This line carries oil between a valve saddle and the far end cap of a hydraulic cylinder, outside the barrel.

- Start, taken as zero: the nose of a 37° flare union for 4.76 mm tube. Its nut is 15.5 mm long and must slide back from the end.
- End: a banjo eye on the same straight line, with a 4.86 mm socket 6 mm deep whose floor is at 299.5 mm. The cap's setting moves it by up to 0.75 mm either way.
- Two rubber spacers, at 200 to 220 and 250 to 270 mm, back the line on the barrel.
- Barrel: 55 mm diameter, axis parallel, 18.8 mm to the left and 28.9 mm up.
- Motor: 72 mm diameter, axis parallel, 54.7 mm to the right and 28.9 mm up, reaching to 82 mm.
- Working limit 210 bar, proof 315 bar, flow 1.1 l/min.
- Mud, water jets, -20 to +60 °C.
- 3,000 a year.

The two ends are in line, yet a straight tube would be wrong. To follow the cap by 0.75 mm it would have to stretch 0.75 / 300 = 0.25 %, which in steel means about 515 MPa, past the yield of S355. A sideways bow bends instead and takes up the difference, along with scatter in length.

The bow has four 45° bends of 15 mm radius and stands 23 mm out to the right, away from the barrel. It passes the motor with over 4 mm to spare. The first 30 mm stay straight so that the nut can slide back from the flare, and the last 109 mm so that both spacers sit on straight tube.

The material is precision steel tube with a 0.7 mm wall. At 210 bar it carries 21 × 3.36 / 1.4 = 50 MPa, and oil runs through it at 2 m/s. One end is flared to 37°. The other stays plain and is brazed into the eye, where 0.1 mm of play on diameter draws in the solder. Zinc plating protects it from mud and water.

CAD program (CadQuery, mm):

```python
"""Head pipe."""

from math import cos, radians, sin, tan
import cadquery as cq

HEAD_AT = -317
HEAD_PORT = 28.5
PIPE_D = 4.76
PIPE_WALL, FLARE_ANGLE, FLARE_TIP, FLARE_MOUTH, FLARE_WALL = 0.7, 37, 3.7, 6, 0.6
BOW_AT, BOW_ANGLE, BOW_R, BOW_RISE, BOW_L = 30, 45, 15, 20, 90  # a bow in the head pipe takes up the cap's setting and the lengths' scatter
UNION_END = 17.5
WASHER_T = 1
EYE_FLOOR = 8
SADDLE_L = 39


def turn(*profile):
    """Revolves (diameter, z) points about z."""
    points = [(d / 2, z) for d, z in profile]
    return cq.Workplane("XZ").polyline(points).close().revolve(360, (0, 0, 0), (0, 1, 0))


def pipe_length(banjo_at):
    """From the union's nose to the floor of the eye."""
    return abs(banjo_at) - EYE_FLOOR - SADDLE_L / 2 - WASHER_T - UNION_END


def on_flare(d, wall=0):
    """The point of diameter d on the union's nose, whose tip is at z = 0, or on a cone one wall outside it."""
    return d, (FLARE_TIP - d) / 2 / tan(radians(FLARE_ANGLE)) + wall / sin(radians(FLARE_ANGLE))


PIPE_BORE = PIPE_D - 2 * PIPE_WALL
FLARE_D = FLARE_MOUTH + 2 * FLARE_WALL * cos(radians(FLARE_ANGLE))
HEAD_PIPE_L = pipe_length(HEAD_AT - HEAD_PORT)
BOW_END = BOW_AT + BOW_L + 4 * BOW_R * sin(radians(BOW_ANGLE)) + 2 * BOW_RISE * cos(radians(BOW_ANGLE))
BOW = [(1, BOW_RISE), (-1, BOW_L), (-1, BOW_RISE), (1, HEAD_PIPE_L - BOW_END)]  # the side of each bend, and the straight after it


def flared_tube(length):
    return turn(on_flare(PIPE_BORE), on_flare(FLARE_MOUTH), on_flare(FLARE_D, FLARE_WALL), on_flare(PIPE_D, FLARE_WALL), (PIPE_D, length), (PIPE_BORE, length))


def bowed_tube():
    x, z, way = 0, BOW_AT, 0  # way is the heading, in degrees from z towards x
    path = cq.Workplane("XZ").moveTo(x, z)
    for side, straight in BOW:
        start = radians(way)
        middle, end = [
            (x + side * BOW_R * (cos(start) - cos(a)), z + side * BOW_R * (sin(a) - sin(start)))
            for a in (radians(way + side * BOW_ANGLE / 2), radians(way + side * BOW_ANGLE))
        ]
        way += side * BOW_ANGLE
        x = end[0] + straight * sin(radians(way))
        z = end[1] + straight * cos(radians(way))
        path = path.threePointArc(middle, end).lineTo(x, z)
    return (
        cq.Workplane("XY", origin=(0, 0, BOW_AT))
        .circle(PIPE_D / 2)
        .circle(PIPE_BORE / 2)
        .sweep(path.wire())
    )


result = flared_tube(BOW_AT).union(bowed_tube())
```
